This wheel drives a hollow shaft inside a robot's forearm. Zero is the shaft's end face, and distances run inward along it.

The shaft is 40.01 mm across. Its first 5 mm are bored 26.02 for a ball bearing of 26, so a hub may close that seat by 0.02 at most. A key 8 wide and 14 long stands 3 proud, with its middle at 9. The driving pinion has 43 teeth of module 2 and 20°, lies between 0 and 14, and is 98 from the shaft's axis.

At 18 begins a ball bearing on the same shaft, with an inner ring 43.8 across. Its outer ring, and a larger wheel round it, start there too and turn at another speed. A second pinion, 78 across and also 98 away, must slide past this wheel when its motor is changed.

Torque peaks at 46 N m, at up to 2350 rpm, in grease. 300 a year.

55 teeth complete the 98 mm centre distance. The tips are 114 across, so the second pinion passes with 98 - 57 - 39 = 2 mm to spare.

The bore is 39.98, a press of only 0.03 on the shaft, because a tighter one would close the bearing seat inside too far. The key therefore takes the torque: 46 / 0.020 = 2300 N on 6 x 3 mm of straight flank, or 128 MPa, which the steel stands.

Behind the 14 mm of teeth a hub of 56 runs to 17 mm. The last millimetre is a lip of 44. It rests on the bearing's inner ring alone and keeps the hub 1 mm off the parts that turn at another speed.

The wheel is turned and hobbed from 16MnCr5, case-hardened and ground, to match a pinion that works just as hard.

The part in FreeCAD (millimetres):

```python
"""Middle wheel."""

import math
import FreeCAD as App
import Part
from FreeCAD import Vector

SLIP = 0.04  # off the diameter of a spigot, whose seat is H7
SNUG = 0.01  # on the diameter of a ball bearing's turned seat
BACKLASH = 0.06  # of the module

PAIR_MODULE, PAIR_TEETH, PAIR_WIDTH = 2, 98, 14
WHEEL_PRESS = 0.03

module = PAIR_MODULE
teeth = PAIR_TEETH - 43
tip = module * (teeth + 2)
shaft = 40
bore = shaft + SNUG - WHEEL_PRESS
end = 18
edge = 0.5


def polar(radius, angle, z=0):
    return Vector(radius * math.cos(math.radians(angle)), radius * math.sin(math.radians(angle)), z)


def turn():
    """The blank, with every outer corner chamfered."""
    contour = [
        (tip / 2 - edge, 0),
        (tip / 2, edge),
        (tip / 2, PAIR_WIDTH - edge),
        (tip / 2 - edge, PAIR_WIDTH),
        (28, PAIR_WIDTH),
        (28, 17 - edge),
        (28 - edge, 17),
        (22, 17),
        (22, end - edge),
        (22 - edge, end),
        (bore / 2 + edge, end),
        (bore / 2, end - edge),
        (bore / 2, edge),
        (bore / 2 + edge, 0),
    ]
    # The seam lies in a tooth gap and in the keyway, so that it splits no face
    seam = 180 / teeth
    points = [polar(r, seam, z) for r, z in contour]
    section = Part.Face(Part.makePolygon(points + points[:1]))
    return section.revolve(Vector(0, 0, 0), Vector(0, 0, 1), 360)


def keyway(width, height, sunk):
    """Room in the hub for a parallel key, DIN 6885 A, on the +X side."""
    roof = shaft / 2 - sunk + height + 0.3
    half = (width + SLIP) / 2
    return Part.makeBox(roof, 2 * half, end + 2, Vector(0, -half, -1))


def half_tooth(radius):
    """Half the angle that an involute tooth takes at a radius, less its share of the backlash."""
    pitch_radius, pressure = module * teeth / 2, math.radians(20)
    flank = math.acos(min(1, pitch_radius * math.cos(pressure) / radius))
    involute = lambda angle: math.tan(angle) - angle
    return math.degrees((math.pi / 2 - BACKLASH) * module / (2 * pitch_radius) + involute(pressure) - involute(flank))


def tooth_gaps():
    radius, pitch = module * teeth / 2, 360 / teeth
    root, foot = radius - 1.25 * module, max(radius - 0.9 * module, radius * math.cos(math.radians(20)))
    flank = [(r, half_tooth(r)) for r in (foot, radius + module / 4, radius + 1.2 * module)]
    floor = flank[0][1] + math.degrees(0.2 * module / root)
    side = [(root, floor)] + flank
    a = [polar(r, angle, -1) for r, angle in side]
    b = [polar(r, pitch - angle, -1) for r, angle in side]
    curves = [
        Part.LineSegment(a[0], a[1]),
        Part.Arc(a[1], a[2], a[3]),
        Part.LineSegment(a[3], b[3]),
        Part.Arc(b[3], b[2], b[1]),
        Part.LineSegment(b[1], b[0]),
        Part.LineSegment(b[0], a[0]),
    ]
    gap = Part.Face(Part.Wire([curve.toShape() for curve in curves])).extrude(Vector(0, 0, PAIR_WIDTH + 2))
    return [gap.rotated(Vector(0, 0, 0), Vector(0, 0, 1), k * pitch) for k in range(teeth)]


wheel = turn()
wheel = wheel.cut(keyway(8, 7, 4))
wheel = wheel.cut(tooth_gaps())

result = wheel
Part.show(result)
```
